Each guide of a thumbstick turns ±18° on a short journal that is lowered from above into a slot in the frame's wall. This piece then closes the slot and carries the journal; 20 are needed a year. Heights are from the journal's axis.
- Journal: Ø2.97 × 2 mm, its end chamfered 0.15 mm, with a Ø7.5 disc on its inner side. Play about 0.03 mm.
- Wall: printed plastic, 2 mm thick, top edge 4.5 mm above the axis. Its slot will be cut to follow your outline, and must let the journal pass.
- The block slides in along the axis from outside, is set against the disc with a feeler, and must then stay there.
- Two Ø1.25 holes for a sensor lie level with the axis, 4.2 mm to either side.
- Loads: about 50 N across the journal, and 18 N of thrust from the disc. No lubrication.

Dry running on a plastic journal suits nylon. Bore and outline are milled from sheet in one set-up, so they stay true to each other.

The outline is round, Ø5, about the journal, and narrows to 3.4 mm at the wall's top. That top is still wide enough for the Ø2.97 journal to drop through the slot, and the taper means that the wall itself holds the block down against an upward load, not just the glue. At the level of the sensor's holes it leaves about 1 mm of wall on each side.

The bore is 3.00 mm for 0.03 mm of play, with a countersink on the inner side that leads the journal in. Between the lead-ins of bore and journal 1.5 mm of length bears, so the pressure is about 50 / (2.97 × 1.5) = 11 MPa. The flat inner face round the bore takes the disc's thrust. At 2 mm the block is as thick as the wall.

The part in build123d (millimetres):

```python
"""Bearing block. Its bore carries a guide's journal, and its inner face, at the top, the guide's thrust toward the sensor."""

from math import acos, atan, degrees, hypot
from build123d import *

JOURNAL_BORE = 3
BODY_TOP = 4.5
BLOCK_D = 5
BLOCK_TOP_WIDTH = 3.4
BLOCK_THICKNESS = 2
LEAD_IN = 0.3


def block_outline(plane, gap=0.0):
    """Round about the journal, and narrowing to the wall's top, so that the wall holds it down."""
    radius, top = BLOCK_D / 2 + gap, BLOCK_TOP_WIDTH / 2 + gap
    lean = degrees(atan(BODY_TOP / top) - acos(radius / hypot(top, BODY_TOP)))
    with BuildSketch(plane) as outline:
        with BuildLine():
            foot = CenterArc((0, 0), radius, 180 - lean, 180 + 2 * lean)
            Polyline(foot @ 1, (top, BODY_TOP), (-top, BODY_TOP), foot @ 0)
        make_face()
    return outline.sketch


with BuildPart() as block:
    extrude(block_outline(Plane.XY), amount=BLOCK_THICKNESS, dir=(0, 0, 1))
    with Locations((0, 0, BLOCK_THICKNESS)):
        CounterSinkHole(JOURNAL_BORE / 2, JOURNAL_BORE / 2 + LEAD_IN, BLOCK_THICKNESS, 90)

result = block.part
```
